A shading ball's arm keeps its lean because a link ties its tail to the tracker's body, parallel to the drive arms, and 300 of these links are needed each year. The two pivots are 470 mm apart, the same as on the drive arms, and at each the link swings on a 10 mm sleeve, 12.4 mm long between two flat faces, by way of two plain bushes that are 12 mm outside, reach 4.5 mm in from either side and have flanges 15 mm across and 1 mm thick. In dust and rain it normally carries a few newtons, with up to 180 N of push or pull if the ball catches, and near one end a round knob comes within 9 mm of the line between the pivots.

The length between pivots matters most. If it differs from the drive arms', the ball arm tilts and the shadow drifts, so both 12 mm seats are reamed in one set-up.

The link is sawn from 10 by 15 mm flat bar in 6061. Ten millimetres of thickness plus two flanges makes 12 mm, which leaves 0.2 mm of play at each face. The 15 mm height backs the whole bush flange and passes the knob by 1.5 mm.

Buckling sideways would need π² × 69,000 × 1,250/470² = 3.9 kN, far above 180 N. The thinnest metal is 1.5 mm above and below each seat. Those two strips have 30 mm² between them, and 180 N puts 6 MPa in them. The ends stop 8 mm past the pivots. Black paint keeps reflections down.

CAD program (build123d, mm):

```python
"""Lower link. Runs from its pivot on the tracker's body toward -y."""

from build123d import *

LINK_L = 470
BAR = 15
BUSH_WALL = 1
SLEEVE_D = 10
LINK_BUSH_D = SLEEVE_D + 2 * BUSH_WALL
LOWER_T, LOWER_NOSE = 10, 8
DOWN = (Align.CENTER, Align.CENTER, Align.MAX)


def hole(d, depth):
    """A hole that goes down from each current location."""
    Cylinder(d / 2, depth, align=DOWN, mode=Mode.SUBTRACT)


def facing(at, way):
    """A place whose z points the given way."""
    return Plane(origin=at, z_dir=way).location


with BuildPart() as link:
    with Locations((0, -LINK_L / 2)):
        Box(LOWER_T, LINK_L + 2 * LOWER_NOSE, BAR)
    with Locations([facing((LOWER_T / 2, y, 0), (1, 0, 0)) for y in (0, -LINK_L)]):
        hole(LINK_BUSH_D, LOWER_T)

result = link.part
```
